Two covers enclose a robot's upper neck link, one on each side, and 80 are wanted a year. The link's joints are 130 mm apart. Its frame is two plates, 29 mm wide, that run from each joint at 33 degrees to the line between them and meet in a bend of 45 mm radius. Each plate's outer face is 19 mm from the link's middle plane and has an M2 thread 42 mm from each joint, along the leg. Servo cases, 28.5 mm wide, fill the space between the plates. Eight screws hold them to each plate, 17 and 29 mm from each joint along the leg and 10 mm to either side of its middle, and their heads stand 1.4 mm proud of the plate. At both joints a horn of 21 mm diameter turns on one side and sticks out to 23.5 mm, where the neighbouring fork's inner face passes; on the other side a thinner pin sticks out. A servo cable, 3.6 mm thick, leaves at each end of the link. Visitors see and touch the cover.

This is a light, visible shell with a bowed shape, so it is sintered from PA12, sanded and painted. The bow is the same from either end, so one piece turned round serves both sides.

The cover follows the plates' bow with a width of 36 mm. Its wall is 1.7 mm, which leaves 1.8 mm beside the plates, 0.8 mm at their outer corners, where the inside is rounded, and 0.4 mm over the heads of the servos' screws. It reaches 22.5 mm out from the middle, 1 mm short of the passing fork. The outer edges have a 6 mm radius for hands. The halves end 0.1 mm short of the middle plane, so they close without forcing.

Holes of 22.5 mm clear the horns. Two pads of 8 mm diameter rest on the plates at the M2 threads, and the screw heads sit sunk in them on 1.5 mm of material. An 8 mm hole in each rounded end, shared by both halves, lets the cable out, so the covers can close round it with its plugs on.

The part in CadQuery (millimetres):

```python
"""Upper link cover."""

import math
import cadquery as cq

UPPER_L = 130
UPPER_W, UPPER_HALF, UPPER_EDGE, UPPER_WALL = 45, 18, 6, 1.7
KNEE_ANGLE = 33
KNEE_R = 45
CHEEK_T = 2
UPPER_SCREW = 42  # from each joint, along its leg of the bow
SERVO_X = 17  # half the depth of the neck servos' cases
HORN_D = 21
CLEAR = {2: 2.4, 2.2: 2.6, 2.5: 2.9, 3: 3.4, 4: 4.5, 5: 5.5}


def across(x):
    """The plane at x, with y and z as its axes."""
    return cq.Workplane("YZ", origin=(x, 0, 0))


def pins(x, spots, d, length):
    return across(x).pushPoints(spots).circle(d / 2).extrude(length)


def rounded_slab(half, width, edge):
    """The bow's side outline, centred on the middle plane, made so wide, with its edges rounded."""
    return bow(across(-width / 2), half).extrude(width).faces("<X or >X").edges().fillet(edge)


def on_legs(spots):
    """Spots along and across one leg of the bowed upper link, on both its legs."""
    c, s = math.cos(math.radians(KNEE_ANGLE)), math.sin(math.radians(KNEE_ANGLE))
    first = [(a * c + b * s, b * c - a * s) for a, b in spots]
    return first + [(UPPER_L - y, z) for y, z in first]


UPPER_JOINTS = on_legs([(0, 0)])
UPPER_SCREWS = on_legs([(UPPER_SCREW, 0)])


def bow(plane, half):
    knee = math.radians(KNEE_ANGLE)
    middle = UPPER_L / 2
    straight = middle / math.cos(knee) - KNEE_R * math.tan(knee)  # from a joint to the start of the bend
    centre_z = KNEE_R / math.cos(knee) - middle * math.tan(knee)
    p = on_legs([(0, half), (straight, half), (straight, -half), (0, -half), (-half, 0)])
    top, top_bend, low_bend, low, nose = p[:5]
    far_top, far_top_bend, far_low_bend, far_low, far_nose = p[5:]
    return (
        plane.moveTo(*top)
        .lineTo(*top_bend)
        .threePointArc((middle, centre_z - KNEE_R + half), far_top_bend)
        .lineTo(*far_top)
        .threePointArc(far_nose, far_low)
        .lineTo(*far_low_bend)
        .threePointArc((middle, centre_z - KNEE_R - half), low_bend)
        .lineTo(*low)
        .threePointArc(nose, top)
        .close()
    )


plate = SERVO_X + CHEEK_T
cover = (
    rounded_slab(UPPER_HALF, UPPER_W, UPPER_EDGE)
    .cut(rounded_slab(UPPER_HALF - UPPER_WALL, UPPER_W - 2 * UPPER_WALL, UPPER_EDGE - UPPER_WALL))
    .intersect(
        cq.Workplane("XY", origin=(0.1, -40, -80)).box(39.9, UPPER_L + 80, 120, centered=False)
    )
    .cut(pins(0, UPPER_JOINTS, HORN_D + 1.5, 30))
    .union(pins(plate, UPPER_SCREWS, 8, UPPER_W / 2 - plate - 1))
    .cut(pins(plate, UPPER_SCREWS, CLEAR[2], 5))
    .cut(pins(plate + 1.5, UPPER_SCREWS, 4.4, 5))
)
for y, angle in ((0, 90 - KNEE_ANGLE), (UPPER_L, KNEE_ANGLE - 90)):  # the servo lead passes through both noses
    cover = cover.cut(
        cq.Workplane("XY", origin=(0, y, 0)).transformed(rotate=(angle, 0, 0)).circle(8 / 2).extrude(30)
    )

result = cover
```
